Inside a rover's body, this part turns with a suspension pivot and works a link to the other side's pivot. It also meets the end stops. Datum: the pivot axis, with the link straight above it at rest.

- Sleeve neck: 22.97 mm in diameter and 9 mm long, with two upright flats 20.97 mm apart.
- Link: a ball joint 38 mm above the axis, against the inboard face, held by an M3 screw.
- Stops: two round pads, 11 mm in diameter and at least 7 mm wide at the lever. Their centres are 27 mm from the axis, 40.8 degrees to each side of the rest position. Travel must end at 20 degrees each way.
- Torque: 3 N m either way, without play.
- Four a year; dry, some dust.

The stops fix the width. At 20 degrees a pad's centre is 27 x sin 20.8 = 9.6 mm from the lever's centre line. Taking off the pad's 5.5 mm radius leaves about 4 mm, so the lever is 8 mm wide.

I mill it from 8 mm 6061 plate, which uses nearly the whole neck. At 3 N m the link pulls with 79 N. Where the lever leaves its 30 mm hub the moment is 79 x 23 = 1.8 N m, about 21 MPa. Radii of 3.2 mm ease that corner.

The bore copies the neck with its two flats, so torque passes by shape and not by friction. In the bore's four corners the 3.2 mm cutter runs 0.1 mm past flat and round. Plain 1.6 mm radii there would foul the neck's sharp long edges by about 0.02 mm, and the lever would not slide on. The reliefs clear those edges by 0.08 mm and leave 7.6 mm of each flat to carry the torque. A small boss on one side gives 7 mm of M4 thread for a set screw, which presses on a flat and takes out the play. The link's hole is tapped M3 right through, so no nut is needed in the tight space behind.

The model, in FreeCAD:

```python
"""Lever."""

from math import hypot
import FreeCAD as App
import Part
from FreeCAD import Vector

LEAD = 0.3  # lead-in chamfers
SLEEVE_NECK = (23, 17)
SLEEVE_FLATS = 21
LEVER_T = 8
LEVER_L = 38
LEVER_W = 8
LEVER_HUB = 30


def rod(d, start, end):
    """A cylinder along z, between two heights."""
    return Part.makeCylinder(d / 2, abs(end - start), Vector(0, 0, min(start, end)))


LEVER_BOSS = LEVER_HUB / 2 + 2.5


def lever_outline():
    hub = rod(LEVER_HUB, 0, LEVER_T)
    boss = Part.makeBox(LEVER_BOSS, 10, LEVER_T, Vector(0, -5, 0))
    arm = Part.makeBox(LEVER_W, LEVER_L, LEVER_T, Vector(-LEVER_W / 2, 0, 0))
    tip = rod(LEVER_W, 0, LEVER_T).translated(Vector(0, LEVER_L, 0))
    body = hub.multiFuse([boss, arm, tip]).removeSplitter()
    corners = [
        e for e in body.Edges
        if e.BoundBox.ZLength > LEVER_T / 2
        and abs(hypot(e.CenterOfMass.x, e.CenterOfMass.y) - LEVER_HUB / 2) < 0.01
    ]
    return body.makeFillet(3.2, corners)


def lever_bore():
    flats = Part.makeBox(SLEEVE_FLATS, LEVER_HUB, LEVER_T, Vector(-SLEEVE_FLATS / 2, -LEVER_HUB / 2, 0))
    bore = rod(SLEEVE_NECK[0], 0, LEVER_T).common(flats)
    return bore.makeFillet(1.6, [e for e in bore.Edges if e.BoundBox.ZLength > LEVER_T / 2])


lever = lever_outline().cut(lever_bore())
bore_rims = [
    e for e in lever.Edges
    if e.BoundBox.ZLength < 0.01
    and all(hypot(v.X, v.Y) < SLEEVE_NECK[0] / 2 + 0.01 for v in e.Vertexes)
]
lever = lever.makeChamfer(LEAD, bore_rims)

for x in (9, -9):
    for y in (4.35, -4.35):
        lever = lever.cut(rod(3.2, 0, LEVER_T).translated(Vector(x, y, 0)))  # corner reliefs for the neck's sharp edges
lever = lever.cut(rod(3, 0, LEVER_T).translated(Vector(0, LEVER_L, 0)))  # M3
lever = lever.cut(Part.makeCylinder(4 / 2, LEVER_BOSS, Vector(0, 0, LEVER_T / 2), Vector(1, 0, 0)))  # M4

result = lever
Part.show(result)
```
